Hot exhaust gas must spread from a pipe to the face of a van's particulate filter. This part joins the two and carries the filter's weight forward to the pipe.

All positions are measured forward from the front end of the filter's shell.

- Shell: 158 mm outside, with a welded lengthwise seam, planished flush.
- Pipe: 60 mm outside, on the same axis, its rear end at 42 mm.
- Both joints are gas-tight, and the parts are pushed together by hand.
- A hanger behind the pipe's mouth begins at 67 mm; leave room there to work on the pipe joint. The part may be up to 180 mm across.
- Loads: 0.6 bar inside, and 62 N m of bending at the pipe joint.
- Gas up to 650 °C; water and salt outside.
- Quantity: 3,000 a year.

I spin this from a disc of 1.5 mm 430Ti stainless. One mandrel suits 3,000 a year better than a set of drawing dies, and the wall never narrows toward the rim, so the piece comes off.

The pipe end gets a collar, straight for 6.6 mm, with 0.4 mm of play. It guides the pipe and keeps the weld off the bend. Its section modulus is about 4,400 mm³, so 62 N m gives 14 MPa there. The blend beside it, 5 mm in outer radius, will see more and needs a test.

A 55 degree slope keeps the whole cone to 60 mm, with 52 mm of it ahead of the shell. The shoulder is rounded to 20 mm outside. From there the skirt opens at 4 degrees, with about 0.3 mm of play at the shell's end and 1.4 mm at the rim. It leads the shell in, and the gap at the rim stays small enough to weld.

CAD program (FreeCAD, mm):

```python
"""Inlet cone. The collar's edge is at z = 0, 52 mm ahead of the shell's front end; z runs rearward, toward the shell."""

from math import cos, radians, sin, tan
import FreeCAD as App
import Part
from FreeCAD import Vector

WALL = 1.5
PIPE_D = 60                                     # outside
SHELL_D = 158
SLIP = 0.4                                      # play across the fits that are pushed together and welded
NECK_L, NECK_R = 10, 5                          # collar's length to the bend's inner corner, and the bend's outer radius
INLET_CONE = (60, 55, 20)                       # length, half angle, shoulder radius
SKIRT_PLAY = 1.4
SKIRT_ANGLE = 4


def outer_corner(point, before, after):
    """The wall's outer corner beside an inner one, between two runs at these angles to the axis."""
    middle, half = radians(before + after) / 2, radians(after - before) / 2
    reach = WALL / cos(half)
    return (point[0] + reach * cos(middle), point[1] - reach * sin(middle))


def rounded_face(corners, radii):
    """A face in the XZ plane with its corners rounded to these radii; 0 leaves a corner sharp, as the first must be."""
    points = [Vector(x, 0, z) for x, z in corners]
    edges = []
    last = points[0]
    for i in range(1, len(points)):
        point, radius = points[i], radii[i]
        if radius == 0:
            edges.append(Part.LineSegment(last, point).toShape())
            last = point
            continue
        back = (points[i - 1] - point).normalize()
        ahead = (points[(i + 1) % len(points)] - point).normalize()
        half = back.getAngle(ahead) / 2
        start = point + back * (radius / tan(half))
        end = point + ahead * (radius / tan(half))
        middle = point + (back + ahead).normalize() * (radius / sin(half) - radius)
        edges.append(Part.LineSegment(last, start).toShape())
        edges.append(Part.Arc(start, middle, end).toShape())
        last = end
    edges.append(Part.LineSegment(last, points[0]).toShape())
    return Part.Face(Part.Wire(edges))


def cone_profile(length, angle, shoulder_r):
    """A cone's wall, from the collar's edge to the rim: collar, blend, slope, shoulder and skirt."""
    neck, rim = (PIPE_D + SLIP) / 2, (SHELL_D + SKIRT_PLAY) / 2
    slope, lean = tan(radians(angle)), tan(radians(SKIRT_ANGLE))
    skirt = (neck + (length - NECK_L) * slope - rim) / (slope - lean)

    inside = [(neck, 0), (neck, NECK_L), (rim - skirt * lean, length - skirt), (rim, length)]
    outside = [
        outer_corner(inside[0], 0, 0),
        outer_corner(inside[1], 0, angle),
        outer_corner(inside[2], angle, SKIRT_ANGLE),
        outer_corner(inside[3], SKIRT_ANGLE, SKIRT_ANGLE),
    ]
    inside_bends = [0, NECK_R + WALL, shoulder_r - WALL, 0]
    outside_bends = [0, NECK_R, shoulder_r, 0]
    return rounded_face(
        [*inside, *reversed(outside)],
        [*inside_bends, *reversed(outside_bends)],
    )


sizes = INLET_CONE

result = cone_profile(*sizes).revolve(Vector(0, 0, 0), Vector(0, 0, 1), 360)

Part.show(result)
```
